This is the back half of a sealed control box on a walker that is wiped wet daily.

All positions are from the centre of its back.
- Behind: a flat panel, with M5 screws at ±120, ±52 mm that go into melted-in inserts, 6 mm in diameter and 8 mm long.
- Inside: a 200 × 110 mm circuit board, its underside 8 mm above the back. 2.9 × 8 mm tapping screws hold it at (±93, ±48), (−45, −48) and (5, −48).
- In front: a cover, 290 × 150 mm with 10 mm corners, meeting you 10 mm above the back. Fourteen 2.9 × 9.5 mm screws enter it from behind, 4.5 mm inside the edge and 60 mm apart: five on each long side, two on each short one.
- Seal: 2 mm silicone cord.

The box itself weighs little and carries no outside load. 50 a year, without moulds.

Water must find no way in, so every hole in this piece lies outside the seal or is blind.

The cord runs in a groove 2.5 mm wide and 1.5 mm deep, so the cover squeezes it by a quarter. At each of the fourteen screws the groove bends inward and passes on the inside. The screws can then go right through, with their heads sunk in 6 mm pockets from the back. A lip 1.5 mm high inside the groove locates the cover.

The insert holes are 10 mm deep in 12 mm high bosses and stay closed on top. They are 5.5 mm wide, so each 6 mm insert has 0.25 mm of plastic all round to melt into its knurl; that leaves 3.25 mm of boss round the hole. A 6 mm hole would leave no plastic for the knurl, so the inserts would pull out and the box come off the panel. The inserts are thin, with 0.5 mm from the M5 thread to the outside of the knurl, so their screws are to be tightened gently; the box is light and carries no outside load. The board's posts have 2.3 mm pilots that stop 1 mm short of the back.

Such a winding groove costs nothing extra in powder printing, and no mould is needed. The floor and walls are 2 mm PA12, painted to close the pores.

The part in FreeCAD (millimetres):

```python
"""Control base."""

import math
import FreeCAD as App
import Part
from FreeCAD import Vector

SIDES = (-1, 1)  # before and after a screw, along the rim
CONTROL = (290, 150, 30)
CONTROL_CORNER = 10
CONTROL_WALL, CONTROL_SEAM, CONTROL_MOUNTS = 2, 10, (120, 52)
COVER_SCREWS = (5, 2)
COVER_SCREW_PITCH = 60
COVER_SCREW_INSIDE = 4.5
GASKET_AT = 2.25
GASKET_GROOVE = (2.5, 1.5)
GASKET_RIM = 4
GASKET_DETOUR = (12, 6, 4.5)  # it passes inside each screw: how far before it turns in, on what radius, and its radius round the screw
BOARD_Z = 8
BOARD_HOLES = ((-93, -48), (-45, -48), (5, -48), (93, -48), (-93, 48), (93, 48))


def polar(length, angle, start=(0, 0)):
    return (start[0] + length * math.cos(math.radians(angle)), start[1] + length * math.sin(math.radians(angle)))


def heading(p, q):
    return math.degrees(math.atan2(q[1] - p[1], q[0] - p[0]))


def outline(arcs):
    """A face bounded counter-clockwise by arcs (x, y, radius) and their tangents; a negative radius is hollow, none is a corner."""
    normals = [heading(a, b) - math.degrees(math.acos((a[2] - b[2]) / math.dist(a[:2], b[:2]))) for a, b in zip(arcs, arcs[1:] + arcs[:1])]
    edges = []
    for i, arc in enumerate(arcs):
        enter, leave, following = normals[i - 1], normals[i], arcs[(i + 1) % len(arcs)]
        if arc[2]:
            turn = (leave - enter) % 360 - (360 if arc[2] < 0 else 0)
            edges.append(Part.Arc(*(Vector(*polar(arc[2], enter + turn * k / 2, arc)) for k in range(3))).toShape())
        edges.append(Part.LineSegment(Vector(*polar(arc[2], leave, arc)), Vector(*polar(following[2], leave, following))).toShape())
    return Part.Face(Part.Wire(edges))


def rounded_rectangle(length, width, radius):
    x, y = length / 2 - radius, width / 2 - radius
    return outline([(x, -y, radius), (x, y, radius), (-x, y, radius), (-x, -y, radius)])


def prism(face, z):
    """A face in XY, extruded between two heights."""
    return face.translated(Vector(0, 0, z[0])).extrude(Vector(0, 0, z[1] - z[0]))


def cylinders(radius, height, points, z=0):
    return [Part.makeCylinder(radius, height, Vector(x, y, z)) for x, y in points]


def grid(half_x, half_y):
    return [(x * half_x, y * half_y) for x in (-1, 1) for y in (-1, 1)]


LIP_H, LIP_W, LIP_PLAY = 1.5, 1.2, 0.3


def tray(size, wall, seam, corner, mounts):
    """The back of a box: floor, walls and bosses for the M5 inserts."""
    part = prism(rounded_rectangle(size[0], size[1], corner), (0, seam))
    part = part.cut(prism(rounded_rectangle(size[0] - 2 * wall, size[1] - 2 * wall, corner - wall), (wall, seam + 1)))
    part = part.fuse(cylinders(6, 12, grid(*mounts)))
    part = part.cut(cylinders(2.75, 10, grid(*mounts)))  # narrower than the 6 mm inserts, which melt their way in
    return part.removeSplitter()


def control_rim(quarter, along, inside):
    """A point by one of the control box's four sides, counted counter-clockwise from the one at +x: so far along it from its middle, and so far inside it."""
    return polar(along, 90 * quarter + 90, polar(CONTROL[quarter % 2] / 2 - inside, 90 * quarter))


def cover_screws_along(quarter):
    count = COVER_SCREWS[1 - quarter % 2]
    return [(k - (count - 1) / 2) * COVER_SCREW_PITCH for k in range(count)]


COVER_SCREW_AT = [control_rim(quarter, along, COVER_SCREW_INSIDE) for quarter in range(4) for along in cover_screws_along(quarter)]


def gasket_line(inside):
    """The face within the gasket's middle line, or within a line so far inside that. All the cover's screws lie outside it."""
    (lead, turn, round_screw), arcs = GASKET_DETOUR, []
    for quarter in range(4):
        for along in cover_screws_along(quarter):
            before, after = ((*control_rim(quarter, along + way * lead, GASKET_AT + turn), turn - inside) for way in SIDES)
            arcs += [before, (*control_rim(quarter, along, COVER_SCREW_INSIDE), -round_screw - inside), after]
        arcs.append((*control_rim(quarter, CONTROL[1 - quarter % 2] / 2 - CONTROL_CORNER, CONTROL_CORNER), CONTROL_CORNER - GASKET_AT - inside))
    return outline(arcs)


def gasket_band(outer, inner, z):
    """A ring between two distances inside the gasket's line; without the outer, it reaches to the box's edge."""
    face = rounded_rectangle(*CONTROL[:2], CONTROL_CORNER) if outer is None else gasket_line(outer)
    return prism(face, z).cut(prism(gasket_line(inner), (z[0] - 1, z[1] + 1)))


(width, depth), lip = GASKET_GROOVE, GASKET_RIM - GASKET_AT + LIP_PLAY
part = tray(CONTROL, CONTROL_WALL, CONTROL_SEAM, CONTROL_CORNER, CONTROL_MOUNTS)
part = part.fuse(gasket_band(None, lip + LIP_W, (CONTROL_SEAM - 3, CONTROL_SEAM))).removeSplitter()
part = part.fuse(gasket_band(lip, lip + LIP_W, (CONTROL_SEAM, CONTROL_SEAM + LIP_H))).removeSplitter()  # the lip locates the cover
part = part.cut(gasket_band(-width / 2, width / 2, (CONTROL_SEAM - depth, CONTROL_SEAM)))

part = part.fuse(cylinders(4.4, CONTROL_SEAM - 3, COVER_SCREW_AT)).removeSplitter()
part = part.cut(cylinders(3, CONTROL_SEAM - 3, COVER_SCREW_AT))
part = part.cut(cylinders(1.6, CONTROL_SEAM + 2, COVER_SCREW_AT, -1))

part = part.fuse(cylinders(3.5, BOARD_Z - 1, BOARD_HOLES, 1)).removeSplitter()
part = part.cut(cylinders(1.15, BOARD_Z, BOARD_HOLES, 1))

result = part.removeSplitter()
Part.show(result)
```
